Rear half of a 50 mm ball that encloses a 23 g flying toy, glows from inside and falls from 2 m. Datum: ball centre, y rearward, z up, seam at y = 0.

Four 1.2 x 12 screws come from the front at (x, z): A (12.8, -0.7) and B (-15.3, 5.8), heads seated at y -1.7; C (-6.4, -15.6) and D (-3.4, 18), heads at -2.9. A and B clamp gearbox ears, y -0.9 to 0.9. C clamps the circuit board, y -2.1 to -1.3. Their holes are 3.15. The board also has a 1.3 hole at (12.6, -16.8). At D the front half ends at y -2.1. The motor, 7 across, stands upright in its sleeve at x 0, y 10.8, with its top at z 16.2; the post at D must keep it there.

Through the seam pass a 3.3 neck on top, a vertical 3.4 sleeve at x 17.2 and, from straight down toward +x, a 5 mm lens at -35° (y 2.45), a 7.4 x 2.4 USB socket at -10° (y -0.1) and a switch lever sweeping 4 x 1.5 at 18° (y 0.55). 500,000 a year.

The half must be light, pass light and survive falls, so I mould it in white PP with a 0.72 wall, about 2.5 g before posts. All openings break through the seam, so the mould opens with a straight pull.

Four posts rise from the wall, three to the clamped parts and one to the front half. That one, at D, passes 0.17 above the motor, so the motor can't leave its sleeve. At A, B and C the ends of three ribs seat the ear or board, and a 3.0 spigot enters the 3.15 hole, 0.2 short of the clamped thickness so that the screw clamps the part and not the spigot. A 1.1 peg locates the board's second hole. Each screw runs free in a 1.5 bore and bites only over its last 3 mm, in 0.95.

The posts are cored beyond the screw to keep them from becoming thick plugs, but a core pin this thin stops at 10.5 mm. The longest posts stay solid at the root, and slight sink may show there. Four tabs, 3 wide and 1 proud, line up the halves. The gate lies at the pole, flush with the ball, inside a shallow ring.

The part in build123d (millimetres):

```python
"""Rear shell."""

import math
from build123d import *

DRAFT = 0.6
SLOPE = math.tan(math.radians(DRAFT))
PLAY = 0.1  # end float and room at a face
LEAD_IN, CHAMFER = 0.15, 0.3  # a lead-in is 0.3 long: half as wide in thin walls, at 45 degrees elsewhere
ROOT_FILLET = 0.25
SCREW_PILOT = 0.95
SHELL_SCREW = 12
BALL_R = 25
SHELL_WALL = 0.72
NECK_HOLE = 3.45
GATE_MARK_D, GATE_MARK_DEEP, GATE_D = 2.8, 0.15, 1.2  # the dimple round the gate at each pole
EAR_T = 1.8
BOARD_T, BOARD_BACK = 0.8, -1.3
BOARD_FRONT = BOARD_BACK - BOARD_T
EARS = [(12.8, -0.7), (-15.3, 5.8)]  # screws that clamp the gearbox's ears
BOARD_SCREW, TOP_SCREW = (-6.4, -15.6), (-3.4, 18)
WELLS = [*[(*at, EAR_T, -EAR_T / 2) for at in EARS], (*BOARD_SCREW, BOARD_T, BOARD_FRONT), (*TOP_SCREW, 0, BOARD_FRONT)]  # x, z, thickness clamped, y where the front half ends
WELL_FLOOR = 0.8
POST_D = 3
POST_RIB_T = 0.7
POST_RIB_OUT = 0.6
POST_BORE, POST_GRIP, CORE_L = 1.5, 3, 10.5  # their cores step down from the screw's way to its pilot, which runs on toward the wall
BOARD_PEG = (12.6, -16.8)
PEG_D = 1.1
TAB_ANGLES, TAB_W, TAB_T, TAB_OUT = (-100, -40, 40, 100), 3, 0.8, 1.0  # tabs that line the halves up
RECEIVER_ANGLE, SOCKET_ANGLE, SWITCH_ANGLE = -35, -10, 18  # along the seam, from straight down
OPENINGS = [(RECEIVER_ANGLE, 5.5, -0.5, 5.2), (SOCKET_ANGLE, 8, -1.6, 1.5), (SWITCH_ANGLE, 5, -0.7, 1.8)]  # angle, width, from y, to y
EMITTER_X, EMITTER_HOLE = 17.2, 3.7
EMITTER_Z = -12.2


def along_y(x, y, z, way=1):
    """A plane at that point whose normal is +Y, or -Y."""
    return Plane((x, y, z), x_dir=(1, 0, 0), z_dir=(0, way, 0))


def drafted_post(plane, d, length):
    """A round post that grows from its tip, for draft."""
    return Solid.make_cone(d / 2, d / 2 + SLOPE * length, length, plane)


def turned(points):
    """A profile of (radius, height) revolved about Z."""
    with BuildPart(mode=Mode.PRIVATE) as body:
        with BuildSketch(Plane.XZ):
            Polygon(*points, align=None)
        revolve()
    return body.part


def seam_openings():
    """What is cut from the seam: the neck's hole, the emitter's hole and the windows of receiver, socket and switch."""
    neck = Solid.make_cylinder(NECK_HOLE / 2, 4, Plane.XY.offset(BALL_R - 2))
    emitter = Solid.make_cylinder(EMITTER_HOLE / 2, 10, Plane((EMITTER_X, 0, EMITTER_Z), z_dir=(0, 0, -1)))
    return [neck, emitter, *[Rot(0, -angle, 0) * Solid.make_box(width, y1 - y0, 4, Plane((-width / 2, y0, -BALL_R - 2))) for angle, width, y0, y1 in OPENINGS]]


def half_shell(side):
    """The half at -Y or at +Y."""
    with BuildPart(mode=Mode.PRIVATE) as shell:
        with BuildSketch():
            Circle(BALL_R)
            Circle(BALL_R - SHELL_WALL, mode=Mode.SUBTRACT)
            Rectangle(BALL_R, BALL_R, align=(Align.MIN, Align.MIN if side > 0 else Align.MAX), mode=Mode.INTERSECT)
        revolve(axis=Axis.Y)
        with Locations(along_y(0, side * BALL_R, 0, side)):
            under = -SHELL_WALL - GATE_MARK_DEEP
            add(turned([(0, under), (GATE_MARK_D / 2, under), (GATE_MARK_D, -SHELL_WALL), (0, -SHELL_WALL / 2)]))
            add(turned([(GATE_D / 2, 0), (GATE_D / 2, -GATE_MARK_DEEP), (GATE_MARK_D / 2 - GATE_MARK_DEEP, -GATE_MARK_DEEP), (GATE_MARK_D / 2, 0)]), mode=Mode.SUBTRACT)
        add(seam_openings(), mode=Mode.SUBTRACT)
    return shell.part


def mid_wall():
    """The ball to the middle of its wall, where posts and tabs end."""
    return Solid.make_sphere(BALL_R - SHELL_WALL / 2, Plane.XZ)


def post_roots(shell):
    """Where the posts meet the inside of the ball."""
    return [edge for edge in shell.edges() if all(abs((edge @ t).length - BALL_R + SHELL_WALL) < 0.01 and BALL_R / 3 < abs((edge @ t).Y) < BALL_R - 1.5 for t in (0, 0.5, 1))]


def post_core(x, z, mouth, d, way=1):
    """The hole in a post, down to the level of the wall or as far as a core pin reaches."""
    wall = math.sqrt((BALL_R - SHELL_WALL) ** 2 - (math.hypot(x, z) + d / 2) ** 2)
    deep = min(wall - way * mouth, CORE_L)
    return Solid.make_cone(d / 2, d / 2 - SLOPE * deep, deep, along_y(x, mouth, z, way))


tab_r = BALL_R - SHELL_WALL - LEAD_IN - TAB_T
posts = [*[(x, z, POST_D, floor + clamped, clamped) for x, z, clamped, floor in WELLS], (*BOARD_PEG, PEG_D, BOARD_BACK, BOARD_T)]
with BuildPart() as shell:
    for x, z, d, shoulder, _ in posts:
        add(drafted_post(along_y(x, shoulder, z), d, 2 * BALL_R))
    for angle in TAB_ANGLES:
        with BuildSketch(Plane.XZ.rotated((0, angle, 0))):
            with Locations((0, tab_r)):
                Rectangle(TAB_W, 2 * TAB_T, align=(Align.CENTER, Align.MIN))
        extrude(amount=-BALL_R / 3, taper=-2 * DRAFT)
    add(mid_wall(), mode=Mode.INTERSECT)
    add(half_shell(1))
    fillet(post_roots(shell), ROOT_FILLET)
    for angle in TAB_ANGLES:
        with BuildSketch(Plane.XZ.rotated((0, angle, 0))):
            with Locations((0, tab_r)):
                Rectangle(TAB_W, TAB_T, align=(Align.CENTER, Align.MIN))
        extrude(amount=TAB_OUT, taper=5)
    for x, z, d, shoulder, clamped in posts:
        if clamped:
            with BuildPart():
                for turn in (0, 120, 240):
                    with BuildSketch(along_y(x, shoulder, z)):
                        Rectangle(d / 2 + POST_RIB_OUT, POST_RIB_T, rotation=turn, align=(Align.MIN, Align.CENTER))
                    extrude(amount=BALL_R, taper=-DRAFT)
                add(mid_wall(), mode=Mode.INTERSECT)
            r, top = d / 2, clamped - 2 * PLAY  # a pilot for the ear or the board, just short of the other half
            with Locations(along_y(x, shoulder, z, -1)):
                add(turned([(0, 0), (r, 0), (r, top - CHAMFER), (r - LEAD_IN, top), (0, top)]))
    for x, z, _, floor in WELLS:
        step = floor - WELL_FLOOR + SHELL_SCREW - POST_GRIP
        with Locations(along_y(x, step, z, -1)):
            add(turned([(0, 0), (SCREW_PILOT / 2, 0), (POST_BORE / 2, CHAMFER), (POST_BORE / 2 + SLOPE * (step - floor), step - floor), (0, step - floor)]), mode=Mode.SUBTRACT)
        add(post_core(x, z, step, SCREW_PILOT), mode=Mode.SUBTRACT)

result = shell.part
```
